Please design the right side wall of a bench machine's base, 300 a year. Datum: its outer, lower front corner; sizes are inward, back, up.

- It is 644.5 long and 150 high.
- The 10 mm deck's edge lies 20 in, its underside 135 up. It has M5 threads 60, 195, 330, 440 and 600 back, 140 up.
- A 1.5 mm floor sheet closes the bottom flush, with M4 screws from below: 20 in, 20, 320 and 620 back.
- An electrical tray slides fore and aft on 2 mm ears: edge 42 in, underside 10 up. The tray's body starts 60 in.
- Two feet with M8 studs: 35 in, 70 and 570 back.
- A gantry column stands against the outer face, with M8 threads 462 and 540 back, 23 and 111 up, and a 25 mm cable hole at 501, 65. It brings 30 N·m sideways.
- Front console and rear panel: M4 screws 40 and 90 up, the console's 15 back, the panel's 8 in.
- An air regulator's bracket: M4 at 358 and 414, 102 up; its 8 mm tube enters at 430, 117.
- An earth lead is screwed on from inside: M4, 250 back, 90 up.

Nearly everything this wall carries runs along its full length: deck, floor and tray. One extruded section in 6063-T6 can hold them all, and 300 walls use 193 m a year. After sawing, only holes remain, drilled and tapped in a jig.

The wall is 8 mm thick. A ledge reaching 40 in gives the deck 20 mm to rest on, and a 20 mm rim above it takes five M5 screws into the deck's edge. Two ribs 20 wide, at 40 and 90 up, back the console's tabs and take the rear-panel screws. The bottom ledge reaches 55 in, 5 short of the tray's body. It is thickened to 13.5 mm where the M8 feet screw in, and a groove 2.6 high guides the 2 mm ears.

The column's 30 N·m over bolt rows 88 apart gives 341 N a row, or 170 N a screw, which is light for M8 in an 8 mm wall.

CAD program (CadQuery, mm):

```python
"""Right side."""

import cadquery as cq

RIGHT = (1, 0, 0)
FRONT = (0, -1, 0)


def both(size, middle=0):
    return middle - size, middle + size


def grid(xs, ys):
    """Every combination of the given coordinates."""
    xs, ys = (v if isinstance(v, (tuple, list, range)) else [v] for v in (xs, ys))
    return [(x, y) for x in xs for y in ys]


PITCH = {3: 0.5, 4: 0.7, 5: 0.8, 6: 1, 8: 1.25}
CORE = {3: 2.5, 4: 3.3, 5: 4.2, 6: 5, 8: 6.8}
CLEAR = {3: 3.4, 4: 4.5, 5: 5.5, 6: 6.6, 8: 9}
BASE_W = 800
BASE_H = 150
BASE_REAR = 660
FOOT_H = 20
SHEET = 1.5
DECK_T = 10
DECK_TOP = 165
DECK_FRONT = 14
DECK_L = BASE_REAR - SHEET - DECK_FRONT
SIDE_WALL, SIDE_RIM, DECK_LEDGE, FLOOR_LEDGE = 8, 20, 40, 55
SIDE_RIBS = (40, 90)
RUNWAY_Z, RUNWAY_RIB, RUNWAY_TOP, RUNWAY_GROOVE = 10, (-48, -29), 15, (7, 2.6)  # in which the tray slides
DECK_SCREWS = (60, 195, 330, 440, 600)
FLOOR_SCREWS = both(380), (20, 320, 620)
FEET = both(365), (70, 570)
SIDE_EARTH = (250, SIDE_RIBS[1])
CONSOLE_SCREW = 15
COLUMN_Y = 515
COLUMN_BOLTS = both(39)
COLUMN_BOLTS_Z = (23, 111)
DUCT_D = 25
DUCT_Z = 65
REGULATOR_AT = (441, 400, 156)
REGULATOR_PORT = -19
REGULATOR_OUT = 44
REGULATOR_SCREWS, AIR_HOLE = (both(28), -34), 12


def side_holes(points, d):
    """Holes across the profile, at points (y, z)."""
    return cq.Workplane("YZ").pushPoints(points).circle(d / 2).extrude(-SIDE_RIM)


def floor_holes(points, d):
    """Upright holes through the floor ledge and runway, at points (x, y)."""
    return cq.Workplane("XY").pushPoints(points).circle(d / 2).extrude(RUNWAY_TOP)


def tapped(at, way, size, depth):
    """A hole finished to size, in a drilled hole that runs on and ends in the drill's point."""
    core, end = CORE[size], depth + 3 * PITCH[size]
    hole = (
        cq.Workplane("XZ")
        .polyline([(0, 0), (size / 2, 0), (size / 2, depth), (core / 2, depth), (core / 2, end), (0, end + 0.3 * core)])
        .close()
        .revolve(360, (0, 0), (0, 1))
    )
    return hole.val().moved(cq.Plane(origin=at, normal=way).location)


def base_side():
    """The right-hand side profile, from its outer, lower front corner."""
    ledge = DECK_TOP - DECK_T - FOOT_H
    corners = [
        (0, 0),
        (0, BASE_H),
        (-SIDE_RIM, BASE_H),
        (-SIDE_RIM, ledge),
        (-DECK_LEDGE, ledge),
        (-DECK_LEDGE, ledge - SIDE_WALL),
        (-SIDE_WALL, ledge - SIDE_WALL),
    ]
    for z in reversed(SIDE_RIBS):
        low, high = both(SIDE_WALL / 2, z)
        corners += [(-SIDE_WALL, high), (-SIDE_RIM, high), (-SIDE_RIM, low), (-SIDE_WALL, low)]
    groove_x, groove_z = RUNWAY_RIB[0] + RUNWAY_GROOVE[0], RUNWAY_Z + RUNWAY_GROOVE[1]
    corners += [
        (-SIDE_WALL, RUNWAY_Z),
        (RUNWAY_RIB[1], RUNWAY_Z),
        (RUNWAY_RIB[1], RUNWAY_TOP),
        (RUNWAY_RIB[0], RUNWAY_TOP),
        (RUNWAY_RIB[0], groove_z),
        (groove_x, groove_z),
        (groove_x, RUNWAY_Z),
        (-FLOOR_LEDGE, RUNWAY_Z),
        (-FLOOR_LEDGE, SHEET),
        (-SIDE_WALL, SHEET),
        (-SIDE_WALL, 0),
    ]
    column_y = COLUMN_Y - DECK_FRONT
    part = (
        cq.Workplane("XZ")
        .polyline(corners)
        .close()
        .extrude(-DECK_L)
        .faces(">Z")
        .edges("|Y")
        .fillet(2)
        .cut(side_holes(grid(DECK_SCREWS, ledge + DECK_T / 2), CLEAR[5]))
        .cut(floor_holes(grid(FLOOR_SCREWS[0][1] - BASE_W / 2, FLOOR_SCREWS[1]), 4))
        .cut(floor_holes(grid(FEET[0][1] - BASE_W / 2, FEET[1]), 8))
        .cut(side_holes(grid([column_y + y for y in COLUMN_BOLTS], COLUMN_BOLTS_Z), CLEAR[8]))
        .cut(side_holes([(column_y, DUCT_Z)], DUCT_D))
        .cut(side_holes(grid(CONSOLE_SCREW, SIDE_RIBS), CLEAR[4]))
        .cut(tapped((-SIDE_RIM, *SIDE_EARTH), RIGHT, 4, 10))
    )
    for z in SIDE_RIBS:
        part = part.cut(tapped((-SIDE_WALL, DECK_L, z), FRONT, 4, 10))
    return part


regulator_y, regulator_z = REGULATOR_AT[1] - DECK_FRONT, REGULATOR_AT[2] - FOOT_H
# REGULATOR_AT is (x, y, z) of the regulator
regulator_y = REGULATOR_AT[1] - DECK_FRONT
result = (
    base_side()
    .cut(side_holes([(regulator_y + y, regulator_z + REGULATOR_SCREWS[1]) for y in REGULATOR_SCREWS[0]], 4))
    .cut(side_holes([(regulator_y + REGULATOR_OUT, regulator_z + REGULATOR_PORT)], AIR_HOLE))
)
```
